A link is wanted between a servo's crank and the cradle that tilts a robot's eyes. Its two pins are 40 mm apart, and it keeps its direction while the crank swings.

Sideways, count outward from the outer face of the cradle's ear. The ear, 1.5 mm thick, lies inside the link at the upper pin. The crank, also 1.5 mm thick, has its inner face at 9.75 mm and lies outside the link at the lower pin. Both turn on shoulder screws with M3 threads 4 mm long, which screw into the link: the upper one from inside, the lower one from outside.

The servo's case stands out to 2.75 mm. At the lowest crank position it lies behind the link from the lower end to 15.5 mm above the lower pin.

The link pushes and pulls with up to 25 N. Indoors; 100 a year.

The ends are held on opposite sides, so the link has to span the 9.75 mm between ear and crank as well as the 40 mm between pins. Bent sheet would flex at the offset. A solid bar of 6061-T6, milled in two set-ups, doesn't.

It is 9 mm thick, which leaves 0.35 mm at the ear and 0.4 mm at the crank, and 8 mm deep with round ends. Both M3 holes go straight through and are made in one set-up, so they are parallel and their distance is right.

The servo's case would foul a full-thickness foot. I take 3 mm off the inner face from the lower end to 18 mm above the pin, which clears the case by 0.6 mm and reaches 2.5 mm past it at the lowest position. The remaining 6 mm still holds the whole 4 mm thread.

The offset load bends that foot: at most 25 N × 11.25 mm / 30 mm³ = 9.4 MPa across the pin's hole.

CAD program (CadQuery, mm):

```python
"""Eye link. The origin is on the lower pin's axis, at the link's inner face, 0.35 mm out from the ear's outer face; x runs to the upper pin and z outward."""

import cadquery as cq

CRANK_Z = 68
EYE_Z = 100
PIVOT_Y = -24
LINK_WIDTH = 9
LINK_DEPTH = 8
LINK_RELIEF = (18, 3)  # where its foot passes the servo's case
LOW = (True, True, False)
LINK_RUN = cq.Vector(0, PIVOT_Y, EYE_Z - CRANK_Z)
LINK_CENTRES = LINK_RUN.Length

relief = cq.Workplane("XY").box(2 * LINK_RELIEF[0], 2 * LINK_DEPTH, LINK_RELIEF[1], centered=LOW)

result = (
    cq.Workplane("XY")
    .center(LINK_CENTRES / 2, 0)
    .slot2D(LINK_CENTRES + LINK_DEPTH, LINK_DEPTH)
    .extrude(LINK_WIDTH)
    .cut(relief)
    .faces(">Z")
    .workplane(origin=(0, 0, 0))
    .pushPoints([(0, 0), (LINK_CENTRES, 0)])
    .hole(3)
)
```
